- Holds a robot finger joint's gears and the front of its motor.
- Joint axis X; motor toward −z; palm −Y.
- Fork: cheeks at x = ±6.75 mm, web 6.8 from the axis.
- Reducer from +X: 11.6 across from x = 2.3, 12.4 from x = 4.8; two 1.2 mm ribs at y = ±4.1, z = −4.1.
- Face gear 10.5 across, back at x = −2.65. Its bearing: 4 across, with a flange seated at x = −3.15.
- Idle side: a 4 × 8 × 2 bearing from x = −6.75, an angle sensor 1.6 across on the axis, and a coiled cable 2.4 wide, out to 6.1 mm radius.
- Pinion 3.6 across, from z = −4.4. Its bearing, 5 × 1.5, ends at z = −7.7. Stator 12.97 across, from z = −7.9; its end turns, 11.2 across, reach up to z = −6.9.
- Barrel: 15 outside, 13.8 bore, rim at z = −7.2, palm-side notch 7 × 2.
- Flat cables: 3 wide on the palm side, 4.2 on the back.
- Peak torque 1.4 N m.
- 5,100 a year, indoors.

Gears, bearings and motor must line up within hundredths, so one block carries all their seats. It is 7075-T6, milled in five set-ups and anodised. At 5,100 a year a casting is thinkable, but the seats would still need machining, and the skirt is under 0.4 mm thick.

The drum is 13.2 mm across and wide, which leaves 0.15 mm to each cheek and 0.2 to the web. The reducer's collar leaves 0.38 mm of wall. Two rib grooves take its torque: 1,400 / (2 × 5.8) = 121 N each.

In the idle face a room 12.4 across and 2.5 deep holds the coil, round a 3.99 mm stub for the bearing. The sensor lies in the stub's end.

The skirt is 13.77 outside and 13 inside, and is bonded 6 mm into the barrel; the joint's 1.4 N m acts about X and so tilts it there, which makes 1,400 / (π × 6.885² × 6) = 1.6 MPa of shear. A split key on the palm side sets the angle. The narrow cable's way passes between its lugs and over the drum, with 0.65 mm left above the gear room, and 0.45 mm where it turns aside to the coil. The wide cable has a bed in the back.

The part in build123d (millimetres):

```python
"""Finger housing."""

import functools
import math
from collections import namedtuple
from build123d import *

BOND = 0.03  # play of a seat that takes retaining compound
SEAT = 0.02  # the same for ground seats and for ball bearings, which a press fit would distort
LEAD, THIN_LEAD, EDGE = 0.3, 0.17, 0.1  # lead-in chamfers; what one of 30 degrees takes from a thin wall; broken edges
Size = namedtuple("Size", "outside skirt bore turns rotor bevel")  # barrel, the housing's skirt in it, stator, end turns, rotor, and the barrel's chamfer, across and along
SLIM = Size(15, 13.8, 13, 11.2, 6.8, (EDGE, EDGE))
Bearing = namedtuple("Bearing", "bore outside width flange flange_t")
ROTOR_BEARING = Bearing(2, 5, 1.5, 0, 0)  # 682
INPUT_BEARING, JOINT_BEARING = Bearing(1.5, 4, 1.2, 5, 0.4), Bearing(4, 8, 2, 0, 0)  # F681X and MR84
DRUM_R = 6.6  # half of the drum's diameter and of its width
NECK, NECK_TAPER = 7.2, 30  # axis to barrel; the neck's corners fall to the barrel at this angle
FLARE_ANGLE = 42
FLARE_R = 7
LAP = 6  # the skirt round the stator is bonded this far into the barrel: under 2 MPa of shear at the drive's peak torque
KEY_W, KEY_L, KEY_SUNK = 6.9, 1.9, 0.15
REDUCER_D = 11.6
REDUCER_X = 2.3
COLLAR_D = 12.4
COLLAR_X = 4.8
RIB_D, RIB_AT = 1.2, 4.1  # two ribs on the reducer's ring take its torque
WHEEL_ROOM_D, WHEEL_ROOM_X = 10.9, -3.15
RELIEF = 0.2  # beside a bearing's free ring
PINION_WAY, MOTOR_FACE, BEARING_BOSS, STATOR_AT = 3.9, 7.7, 6.4, 7.9
WAY_W, WAY_DEEP, WAY_END, WAY_R = 3.4, 0.4, 15, 5  # the narrow strip's way past the motor and round the drum, to this angle behind its crown; its ends run out round
CROSS_WAY_Z = 5.9  # there the strip goes aside to its coil
COIL_ROOM_D = 12.4
COIL_ROOM_X = -4.1
STUB_PLAY, STUB_SHOULDER = 0.01, 5  # the joint bearing sits on a stub amid the coil
SENSOR_D, SENSOR_T, SENSOR_SUNK, SENSOR_PLAY = 1.6, 0.6, 0.1, 0.05  # the output sensor lies in the stub's end, on the axis: 60 mT from the cap's magnet, alike at every angle
KEYWAY_W, KEYWAY_R, KEYWAY_X = 1, (1.1, 2.6), -4.45  # its tail passes under the joint bearing
GROOVE_AT, SENSOR_WAY = (2.6, -2.4), 2  # and on (y, z) in a groove of that room's floor
DIVE_X, DIVE_Y, DIVE_END_Y = (-3.6, -1), 5.8, 5  # the slot where sensor and tail enter the drum; only its end, beside the crown wheel's room, goes down to that groove
STRIP_BED, STRIP_BED_Y, STRIP_BED_SUNK = ((3.2, -2.8), (1.2, -0.4)), 6.4, 0.25  # the wide strip lies below the drum's back, where no fork can strike it
PINION_TOP = 4.4
END_TURNS = 1
CHEEK_IN = 6.75
LOW, HIGH = (Align.CENTER, Align.CENTER, Align.MIN), (Align.CENTER, Align.CENTER, Align.MAX)
ACROSS = Rot(0, 90, 0)  # turns a round piece's Z onto the joint's axis


def outline(points, radius=0):
    """A closed polygon, its corners rounded."""
    with BuildSketch() as sketch:
        Polygon(*points, align=None)
        if radius:
            fillet(sketch.vertices(), radius)
    face = sketch.face()
    return face if face.normal_at().Z > 0 else -face


def slot(at, angle, length, width):
    """An oblong that starts round one point."""
    with BuildSketch() as sketch:
        with Locations(Pos(at) * Rot(0, 0, angle) * Pos(length / 2, 0)):
            SlotCenterToCenter(length, width)
    return sketch.face()


def slot_between(a, b, width):
    return slot(a, math.degrees(math.atan2(b[1] - a[1], b[0] - a[0])), math.dist(a, b), width)


def turned(profile):
    """A body of revolution about Z, from its (radius, height) corners."""
    with BuildPart() as part:
        revolve(Plane.XZ * outline(profile), Axis.Z)
    return part.part


def prism(face, y0, y1):
    """An (x, z) outline drawn out from y0 to y1."""
    return Solid.extrude(Plane.XZ.offset(-y0) * face, (0, y1 - y0, 0))


def polar(radius, angle):
    return radius * math.cos(math.radians(angle)), radius * math.sin(math.radians(angle))


def mirrored(points):
    return [*points, *[(-x, y) for x, y in reversed(points)]]


def flare(r, out, length):
    """A swelling that leaves a circle of that radius on its tangent, and runs on toward +Y at x = out."""
    (x, y), slope = polar(r, FLARE_ANGLE - 90), math.tan(math.radians(FLARE_ANGLE))
    with BuildSketch() as sketch:
        Polygon((0, 0), (x, y), (out, y + (out - x) * slope), (out, length), (0, length), align=None)
        fillet(sketch.vertices().group_by(Axis.X)[-1].sort_by(Axis.Y)[0], FLARE_R)
    return sketch.face()


KEYWAY = [polar(r, math.degrees(math.atan2(*GROOVE_AT[::-1]))) for r in KEYWAY_R]
DIVE_END = [(DIVE_X[0] - (SENSOR_WAY - KEYWAY_W) / 2, GROOVE_AT[1] + way * (SENSOR_WAY - KEYWAY_W) / 2) for way in (-1, 1)]
SENSOR_X = SENSOR_SUNK - DRUM_R  # the sensor's face
STUB_X = JOINT_BEARING.width - CHEEK_IN  # the stub's shoulder


def way_floor(size):
    """The floor (y, z) of the narrow strip's way, from the stator's face up to where it meets the drum."""
    r, y = DRUM_R - WAY_DEEP - 0.1, size.bore / 2 - WAY_DEEP
    turn = math.atan2(NECK, y) - math.acos(r / math.hypot(y, NECK))
    return r, [(-y, -STATOR_AT), *([(-y, -NECK)] if turn < -0.01 else []), (-r * math.cos(turn), -r * math.sin(turn))]


def way_run_out(r, length):
    """Where the way's floor leaves its circle behind the crown, and a point on its tangent, as (y, z)."""
    (y, z), (dy, dz) = polar(r, 90 - WAY_END), polar(length, -WAY_END)
    return (y, z), (y + dy, z + dz)


def key_outline(size):
    """The strip's way parts it into two lugs."""
    with BuildSketch() as sketch:
        Circle(neck_radius(size) - KEY_SUNK)
        Rectangle(KEY_W, size.outside, align=(Align.CENTER, Align.MAX), mode=Mode.INTERSECT)
    return sketch.face()


def strip_bed():
    """On the drum's back, as (x, z)."""
    return outline(mirrored([(STRIP_BED[0][0], -NECK - STRIP_BED_SUNK), *STRIP_BED]), 1)


def gear_room():
    """Half section of the drum's inside, as (radius, x)."""
    collar, big, seat, step = (COLLAR_D + BOND) / 2, (REDUCER_D + BOND) / 2, (INPUT_BEARING.outside + SEAT) / 2, COLLAR_X - EDGE
    floor = WHEEL_ROOM_X + INPUT_BEARING.flange_t - INPUT_BEARING.width - RELIEF
    return [(0, DRUM_R), (collar + EDGE, DRUM_R), (collar, DRUM_R - THIN_LEAD), (collar, step), (big + THIN_LEAD, step), (big, step - LEAD), (big, REDUCER_X),
            (WHEEL_ROOM_D / 2, REDUCER_X), (WHEEL_ROOM_D / 2, WHEEL_ROOM_X), (seat + THIN_LEAD, WHEEL_ROOM_X), (seat, WHEEL_ROOM_X - LEAD), (seat, floor), (0, floor)]


def coil_room():
    """The same of its idle face."""
    stub = (JOINT_BEARING.bore - STUB_PLAY) / 2
    return [(stub - THIN_LEAD, -DRUM_R), (stub, LEAD - DRUM_R), (stub, STUB_X), (STUB_SHOULDER / 2, STUB_X), (STUB_SHOULDER / 2, COIL_ROOM_X), (COIL_ROOM_D / 2, COIL_ROOM_X), (COIL_ROOM_D / 2, -DRUM_R)]


def motor_room(size):
    """Half section of the neck's and the skirt's inside, as (radius, z)."""
    seat, turns, floor, groove = (ROTOR_BEARING.outside + SEAT) / 2, size.turns / 2 + 0.1, ROTOR_BEARING.width - MOTOR_FACE, END_TURNS + 0.1 - STATOR_AT
    return [(0, -PINION_TOP), (PINION_WAY / 2, -PINION_TOP), (PINION_WAY / 2, floor), (seat, floor), (seat, LEAD - MOTOR_FACE), (seat + THIN_LEAD, -MOTOR_FACE), (BEARING_BOSS / 2, -MOTOR_FACE),
            (BEARING_BOSS / 2, groove), (turns, groove), (turns, -STATOR_AT), (size.bore / 2, -STATOR_AT), (size.bore / 2, -NECK - LAP), (0, -NECK - LAP)]


def neck_radius(size):
    """Where the neck's cone meets the barrel's end."""
    return size.outside / 2 + EDGE - size.bevel[0]


@functools.cache
def housing(size, belly=None):
    """The joint's drum, with the neck and the keyed skirt that holds the stator and enters the barrel."""
    (r, floor), rim = way_floor(size), neck_radius(size)
    end, out = way_run_out(r, r)
    with BuildPart() as part:
        with BuildSketch(Plane.YZ):
            Circle(DRUM_R)
            Rectangle(2 * DRUM_R, NECK, align=(Align.CENTER, Align.MAX))
            if belly:
                add(flare(DRUM_R, belly, NECK), rotation=180)
        extrude(amount=DRUM_R, both=True)
        with Locations((0, 0, -NECK)):
            Cone(rim, rim + 2 * NECK * math.tan(math.radians(NECK_TAPER)), 2 * NECK, align=LOW, mode=Mode.INTERSECT)
            Cylinder((size.skirt - BOND) / 2, LAP, align=HIGH)
        extrude(Plane.XY.offset(-NECK) * key_outline(size), KEY_L, dir=(0, 0, -1))
        with BuildSketch(Plane.YZ):
            with BuildLine():
                Polyline(end, out, (out[0], 2 * r), (-2 * r, 2 * r), (-2 * r, floor[0][1]), *floor)
                ThreePointArc(floor[-1], (0, r), end)
            make_face()
            with Locations((floor[0][0] - WAY_R, floor[0][1])):
                Circle(WAY_R)
        extrude(amount=WAY_W / 2, both=True, mode=Mode.SUBTRACT)
        with Locations(Pos(-WAY_W / 2, 0, CROSS_WAY_Z + WAY_R) * ACROSS):
            Cylinder(WAY_R, WAY_W, align=HIGH, mode=Mode.SUBTRACT)
        add([ACROSS * turned(gear_room()), ACROSS * turned(coil_room()), turned(motor_room(size))], mode=Mode.SUBTRACT)
        with Locations(*[Pos(REDUCER_X, y, -RIB_AT) * ACROSS for y in (-RIB_AT, RIB_AT)]):
            Cylinder((RIB_D + 0.05) / 2, DRUM_R - REDUCER_X, align=LOW, mode=Mode.SUBTRACT)
        with Locations(Pos(SENSOR_X + SENSOR_T, 0, 0) * ACROSS):
            Cylinder((SENSOR_D + SENSOR_PLAY) / 2, SENSOR_T + SENSOR_SUNK, align=HIGH, mode=Mode.SUBTRACT)
        extrude(Plane.YZ.offset(KEYWAY_X) * slot_between(*KEYWAY, KEYWAY_W), DRUM_R + KEYWAY_X, dir=(-1, 0, 0), mode=Mode.SUBTRACT)
        extrude(Plane.YZ.offset(COIL_ROOM_X) * slot(GROOVE_AT, 0, SENSOR_WAY, SENSOR_WAY), SENSOR_T, dir=(1, 0, 0), mode=Mode.SUBTRACT)
        add([prism(strip_bed(), STRIP_BED_Y, size.outside), prism(slot((DIVE_X[0], GROOVE_AT[1]), 0, DIVE_X[1] - DIVE_X[0], SENSOR_WAY), DIVE_Y, DRUM_R)], mode=Mode.SUBTRACT)
        add(prism(slot_between(*DIVE_END, KEYWAY_W), DIVE_END_Y, DRUM_R), mode=Mode.SUBTRACT)
    return part.part


result = housing(SLIM)
```
